When a golf trolley rears up, a small wheel behind it takes the load, and this part links that wheel's fork to the frame. It plugs into a square tube, 21 mm inside, and must pull out by hand: from the tube's mouth, a 6 mm spring button catches in the lower wall 8 mm inside, while behind the mouth the fork, 34 mm wide inside, rests on the part's upper face and is held by two M5 cross bolts 40 and 54 mm back, 2 below the centre line. The wheel, 48 mm across, turns 97 mm behind the mouth and 25 below the centre line and pushes up with as much as 540 N; the part lives in wet grass, and 1,200 are needed a year.

A stock 20 x 20 x 2 mm box tube slides into the 21 mm socket with 0.5 mm of play a side, so the arm needs only sawing and drilling.

Bending peaks at the socket's mouth: 540 N x 97 mm = 52 N m. The button's hole, 8 mm further in, takes metal out of the lower wall and leaves a section modulus of about 560 mm³. That gives some 93 MPa, which S355 steel carries easily, and steel also stands being dropped and dragged.

The arm is 132 mm long. It goes 65 mm into the socket, to spread the moment over a long grip, and ends 67 mm behind the mouth, clear of the wheel.

The button's hole is drilled through one wall only. The bolts' holes go right across, close to the middle of the sides, where bending hardly stresses them. Powder coat keeps rust off the outside. It hardly reaches into the 16 mm bore, so the inside is sprayed with cavity wax after coating.

The part in CadQuery (millimetres):

```python
"""Anti-tip arm. z runs forward from its rear end, which lies 67 behind the tube's mouth, and y points down.
The constants give places on the trolley, y forward and z up: there the mouth lies at y = -85, and the tube's centre line at z = 72."""

import cadquery as cq

TUBE_WALL = 2
RECEIVER_Z = 72
TIP_ARM, TIP_ARM_ENDS, TIP_BUTTON_Y = 20, (-152, -20), -77
FORK_BOLTS = [(-139, 70), (-125, 70)]


def box_tube(w, h, length, r=3, wall=TUBE_WALL):
    outer = cq.Workplane("XY").rect(w, h).extrude(length).edges("|Z").fillet(r)
    inner = cq.Workplane("XY").rect(w - 2 * wall, h - 2 * wall).extrude(length).edges("|Z").fillet(r - wall)
    return outer.cut(inner)


def tip_arm_holes():
    """For the spring button and the fork's bolts."""
    h, rear = TIP_ARM / 2, TIP_ARM_ENDS[0]
    button = (
        cq.Workplane("XZ", origin=(0, h, TIP_BUTTON_Y - rear))
        .circle(6.2 / 2)
        .extrude(TUBE_WALL + 1)
    )
    bolts = (
        cq.Workplane("YZ")
        .pushPoints([(RECEIVER_Z - z, y - rear) for y, z in FORK_BOLTS])
        .circle(5.5 / 2)
        .extrude(h + 1, both=True)
    )
    return button, bolts


arm = box_tube(TIP_ARM, TIP_ARM, TIP_ARM_ENDS[1] - TIP_ARM_ENDS[0])
for hole in tip_arm_holes():
    arm = arm.cut(hole)

result = arm
```
